- Through this part a hydraulic cylinder pushes up a lifting carriage.
- Datum: the cylinder's axis, and the plane where its mounting flange bears from below.
- It sits inside a welded pocket with walls 50 mm inward, 47 outward, 54 in front and 47 behind the axis.
- The flange is split, 88 × 86 mm, and has four M8 screws on a 68 mm square.
- With the flange off, the cylinder must draw out upward. Its head is 75 mm in diameter.
- A pipe fitting on the head's front, 22 mm wide, stands 35 to 59 mm from the axis and comes down to 18 mm above the datum plane. It reaches through a window in the front wall, 66 mm square and in line with the axis, whose lower edge lies 11 mm above that plane.
- Load: 32 kN up if one cylinder carries the car alone; 6.5 kN down when it pulls on an obstacle.
- Needed: 120 a year.

The upward push is pure contact: the flange bears on the plate's underside, and the screws only take the downward pull, 1.6 kN each.

The plate fills the pocket, 97 × 101 mm, and is welded to all four walls from above, and along the window's lower edge in front. The underside stays free of weld: the flange comes within 3 mm of the outward wall and 4 mm of the rear one, and a fillet there would hold it off the plate. A 77 mm hole lets the head pass with 1 mm all round. That leaves mainly the four corners to carry load, and there the flange has roughly 2,400 mm² to bear on, at 13 MPa.

It is 20 mm of S355. This gives the M8 threads ample depth, and lets the front edge stand 9 mm above the window's lower edge, which leaves room for the weld there. The welds run close to where the corners are loaded.

A 26 mm slot runs from the hole to the front edge. Without it the pipe fitting would foul the plate, since it dips 2 mm below the top face.

The outline is laser-cut. The four threads are drilled and tapped after welding, so that they keep their square.

The model, in CadQuery:

```python
"""Seat plate."""

import cadquery as cq

LIGHT = 8
THICK = 20
COLUMN_W = 120
COLUMN_X = COLUMN_W / 2
ROOT_X = COLUMN_X + LIGHT
WING_IN = -54
WING_BACK = 47
WING_X = 165
CYL_X = 118
HEAD_D = 75
MOUNT_PITCH = 68
DECK_HOLE = HEAD_D + 2
PIPE_SLOT = 26


def deck_outline():
    """The plate's outline about the cylinder's axis. The hole clears the cylinder's head, and the slot in front clears the pipe fitting."""
    return (
        cq.Sketch()
        .push([((ROOT_X + WING_X) / 2 - CYL_X, (WING_IN + WING_BACK) / 2)])
        .rect(WING_X - ROOT_X, WING_BACK - WING_IN)
        .reset()
        .circle(DECK_HOLE / 2, mode="s")
        .push([(0, -DECK_HOLE / 2)])
        .rect(PIPE_SLOT, DECK_HOLE, mode="s")
        .reset()
    )


plate = (
    cq.Workplane("XY")
    .placeSketch(deck_outline())
    .extrude(THICK)
    .faces(">Z")
    .workplane(origin=(0, 0, 0))
    .rarray(MOUNT_PITCH, MOUNT_PITCH, 2, 2)
    .hole(8)
)

result = plate
```
